A robot joint's brake stops a spoked steel star by raising this part between its spokes. Heights are from the guide's mouth.

- Guide: blind bore of 5 mm in cast aluminium, 26.5 mm deep, countersunk 0.5 mm.
- A spring of 4.5 mm diameter stands on its floor. It is 7 mm long when the brake is off, and pushes up with 1.3 N, falling to 0.7 N over the stroke.
- Star: occupies 3.75 to 5.75 mm. Its tips pass 1.4 mm from the guide's axis.
- Stroke: 3 mm. A solenoid's 2 mm rod pushes down from above, its end at 7 mm with the brake off and 10 mm with it on. The moving iron weighs 2 g.
- Side load from a spoke: up to 160 N.
- No oil or grease may be used. Any orientation.
- It should be in the star's way within 5 ms.
- 24,000 a year.

The part has to stop the star when it is up, yet let it pass when it is down with the rod still touching. So it has a 10 mm collar with a 2 mm neck above. Down, the collar lies 0.75 mm under the star and the neck clears the tips by 0.4 mm. Up, the 2.5 mm collar spans the star's 2 mm with 0.25 mm over on each side; its 0.3 mm chamfers leave 1.9 mm of the star to bear on it.

The shank is 4.9 mm in diameter and 20 mm long. About 16 mm stay guided when it is raised, so a 160 N blow does not jam it; bending is under 100 MPa. C45 is turned from bar, hardened, ground on the shank and phosphated to run dry.

In a blind bore the shank would act as a piston. A flat 0.45 mm deep, from its tip to 0.5 mm below the collar, lets the air past.

At about 4.5 g, plus the iron, the spring lifts it 1 mm into the star in just under 5 ms.

The part in build123d (millimetres):

```python
"""Brake pin. Its spring lifts the collar between the star's spokes; the solenoid pushes it clear.
It runs dry on its phosphate coat, and a flat along its shank vents the blind guide. It is 1 mm into the star in under 5 ms.
z = 0 is the collar's underside, which lies 0.5 mm above the guide's mouth when the brake is off."""

from build123d import *

PIN_D = 5
PIN_COLLAR = 10
PIN_COLLAR_T = 2.5
PIN_SHANK = 20
PIN_FILLET = 0.5
PIN_NECK_D = 2
PIN_NECK = 4
PIN_VENT = 0.5


def half_section(*corners):
    """The half section of a round piece. A corner is (r, z), (r, z, chamfer) or (r, z, 0, radius)."""
    with BuildSketch(Plane.XZ) as sketch:
        Polygon(*[c[:2] for c in corners], align=None)
        for r, z, *edge in corners:
            if edge and edge[0]:
                chamfer(sketch.vertices().sort_by_distance((r, z))[0], edge[0])
            elif edge:
                fillet(sketch.vertices().sort_by_distance((r, z))[0], edge[1])
    return sketch.sketch


def brake_pin_section(stock=0):
    shank, collar, neck = PIN_D / 2 - 0.05 + stock, PIN_COLLAR / 2, PIN_NECK_D / 2
    return half_section((0, -PIN_SHANK), (shank, -PIN_SHANK, 0.3), (shank, 0, 0, PIN_FILLET), (collar, 0, 0.3), (collar, PIN_COLLAR_T, 0.3),
                        (neck, PIN_COLLAR_T, 0, PIN_FILLET), (neck, PIN_COLLAR_T + PIN_NECK, 0.2), (0, PIN_COLLAR_T + PIN_NECK))


with BuildPart() as pin:
    revolve(brake_pin_section(), Axis.Z)
    with Locations((PIN_D / 2 - PIN_VENT, 0, -PIN_FILLET)):
        Box(PIN_D, PIN_D, PIN_SHANK, align=(Align.MIN, Align.CENTER, Align.MAX), mode=Mode.SUBTRACT)

result = pin.part
```
